In a toy's twin gearbox, two mirrored gear trains share their pins, and this block sits between them. It carries the inner ends of both output gears and keeps the trains apart. Datum is the output axis in the centre plane, x to the tail, z up. Each output gear has a 4 mm journal from 0.4 to 6 mm off the plane, then a shoulder. Two 2 mm steel pins pass at (-8.5, 6.6) and (-11.0, 15.8); gears on them end 8.0 and 12.7 mm off the plane. A third pin at (-11.0, 25.3) has gears ending at 15.2 mm. Just below it, two motors' flats face each other 2.9 mm apart, centred on x = -11.0, and the motors must not turn. Their axes lie at z = 25.6, their flats are 13.3 mm high, and the gear case's walls stand at most 0.3 mm off the outer flats. A stalled motor loads each journal with up to 15 N. Greased, indoors; 60,000 a year.

Everything this block does is mirrored about the centre plane, so the mould parts there and both halves draw the same shape. I choose acetal, since greased journals turn in it without a bushing.

It hangs on the two lower pins in 2.05 mm bores, and two pins also stop it from turning. Around them, bosses end 7.8 and 12.5 mm off the plane, 0.2 mm short of the gears, and so act as spacers. The bearing takes the 4 mm journals in 4.2 mm bores, 5.8 mm deep from the plane. At 15 N the pressure is 15 / (4 × 5.4) = 0.7 MPa, which is low.

From the upper of these two pins a narrow web rises to a blade 2.85 mm thick. It fills the gap between the motors' flats, but lies wholly below the motors' axes, so it stops each can from turning one way only. The other way, the can's outer flat meets the gear case's wall: 0.3 mm at 6.6 mm from the axis lets it turn by less than 3°. The blade reaches 15 mm to each side, where it spaces the first gears, and it stops 0.2 mm under the third pin.

The model, in FreeCAD:

```python
"""Centre bearing. Sits on two gear pins between the trains, spaces them and carries the output gears' inner journals. Its blade is keyed between the motors' flats and spaces the first gears.
Drawn in the side view: x runs to the tail, y up and z out from the centre plane, with the output axis at SPROCKET, (60, 20). FIRST, SECOND and THIRD count from the motors, so FIRST is the topmost pin."""

import math
import FreeCAD as App
import Part
from FreeCAD import Vector

CASE_WALL = 1.5  # gear cases, ribs and trim
RIB_DRAFT = 0.6
PLAY = 0.2  # running fits between mouldings
LEAD_IN, FUNNEL = 0.3, 0.5  # chamfers: in general, and where a fit is found blind
SPROCKET = (60, 20)
FINE = 0.5
GEAR_PIN_D = 2
PIN_SEAT = 2.05
GEAR_HUB_D = 3.8
PINION_TEETH = 10
WHEEL_TEETH = 28
OUTPUT_TEETH = 26
OUTPUT_MODULE = 0.6
DRIVE_ANGLES = (142, 105, 90)  # from the sprocket's axis to the third gear's, on to the second's and the first's
FIRST_GEAR_W = 18.4
GEAR_STEP = 2.5
PINION_L = 3.2
LAST_PINION_W = 8
INNER_JOURNAL = (4, 0.4, 6)
SPACER_BLADE = (2.85, 4.4)


def polar(at, radius, angle):
    return at[0] + radius * math.cos(math.radians(angle)), at[1] + radius * math.sin(math.radians(angle))


def bearing(a, b):
    return math.degrees(math.atan2(b[1] - a[1], b[0] - a[0]))


def oblong(x0, x1, y0, y1, r, z):
    """A wire round a rectangle with rounded corners, at height z."""
    places = ((x1 - r, y0 + r, 270), (x1 - r, y1 - r, 0), (x0 + r, y1 - r, 90), (x0 + r, y0 + r, 180))
    edges = []
    for i, (cx, cy, angle) in enumerate(places):
        edges.append(Part.makeCircle(r, Vector(cx, cy, z), Vector(0, 0, 1), angle, angle + 90))
        nx, ny, turn = places((i + 1) % 4) if callable(places) else places[(i + 1) % 4]
        start = Vector(*polar((cx, cy), r, angle + 90), z)
        end = Vector(*polar((nx, ny), r, turn), z)
        edges.append(Part.makeLine(start, end))
    return Part.Wire(edges)


def bar(width, a, b, height):
    """A flat bar from one axis to another, standing on the centre plane."""
    box = Part.makeBox(math.dist(a, b), width, height, Vector(a[0], a[1] - width / 2, 0))
    return box.rotated(Vector(a[0], a[1], 0), Vector(0, 0, 1), bearing(a, b))


def boss(d, at, start, end, taper):
    """A round prism from one height to another; the taper draws it in toward the end."""
    length = abs(end - start)
    return Part.makeCone(d / 2, d / 2 - length * math.tan(math.radians(taper)), length,
                         Vector(at[0], at[1], start), Vector(0, 0, math.copysign(1, end - start)))


def cored(d, at, floor, mouth):
    """The hole that a core pin leaves: d across at the floor, widening by the draft toward the mouth."""
    return boss(d, at, floor, mouth, -RIB_DRAFT)


def lead_in(d, at, mouth, depth):
    """Chamfers the mouth of a hole; the depth's sign is the way in."""
    return boss(d + 2 * abs(depth), at, mouth, mouth + 1.5 * depth, 45)


def centres(module, *teeth):
    return module * sum(teeth) / 2


THIRD = polar(SPROCKET, centres(OUTPUT_MODULE, PINION_TEETH, OUTPUT_TEETH), DRIVE_ANGLES[0])
SECOND = polar(THIRD, centres(FINE, PINION_TEETH, WHEEL_TEETH), DRIVE_ANGLES[1])
FIRST = polar(SECOND, centres(FINE, PINION_TEETH, WHEEL_TEETH), DRIVE_ANGLES[2])
DRIVE_LEVELS = [FIRST_GEAR_W - k * GEAR_STEP for k in range(3)]

journal, _, shoulder = INNER_JOURNAL
x, half, top = FIRST[0], SPACER_BLADE[0] / 2, FIRST[1] - GEAR_PIN_D / 2 - PLAY

# One half, out from the centre plane
web = [bar(GEAR_HUB_D + 0.6, SECOND, THIRD, 1),
       bar(GEAR_HUB_D + 0.6, THIRD, SPROCKET, 1),
       Part.makeBox(2, top - 1 - SECOND[1], 1, Vector(x - 1, SECOND[1], 0))]

blade_end = DRIVE_LEVELS[0] - PINION_L - PLAY
inset = blade_end * math.tan(math.radians(RIB_DRAFT))
blade = Part.makeLoft([
    oblong(x - half, x + half, top - SPACER_BLADE[1], top, 0.5, 0),
    oblong(x - half + inset, x + half - inset, top - SPACER_BLADE[1] + inset, top - inset, 0.5 - inset, blade_end),
], True, True)

solids = web + [blade]
holes = []
for at, d, end in ((SECOND, GEAR_HUB_D + 0.8, DRIVE_LEVELS[1] - PINION_L - PLAY), (THIRD, GEAR_HUB_D + 1, LAST_PINION_W - PLAY)):
    solids.append(boss(d, at, 0, end, RIB_DRAFT))
    holes.append(cored(PIN_SEAT, at, 0, end))
    holes.append(lead_in(PIN_SEAT, at, end, -FUNNEL))
solids.append(boss(journal + 2 * CASE_WALL, SPROCKET, 0, shoulder - PLAY, RIB_DRAFT))
holes.append(boss(journal + PLAY, SPROCKET, shoulder, 0, RIB_DRAFT))
holes.append(lead_in(journal + PLAY, SPROCKET, shoulder - PLAY, -LEAD_IN))

block = solids[0].multiFuse(solids[1:]).removeSplitter()
for hole in holes:
    block = block.cut(hole)

result = block.fuse(block.mirror(Vector(0, 0, 0), Vector(0, 0, 1))).removeSplitter()
Part.show(result)
```
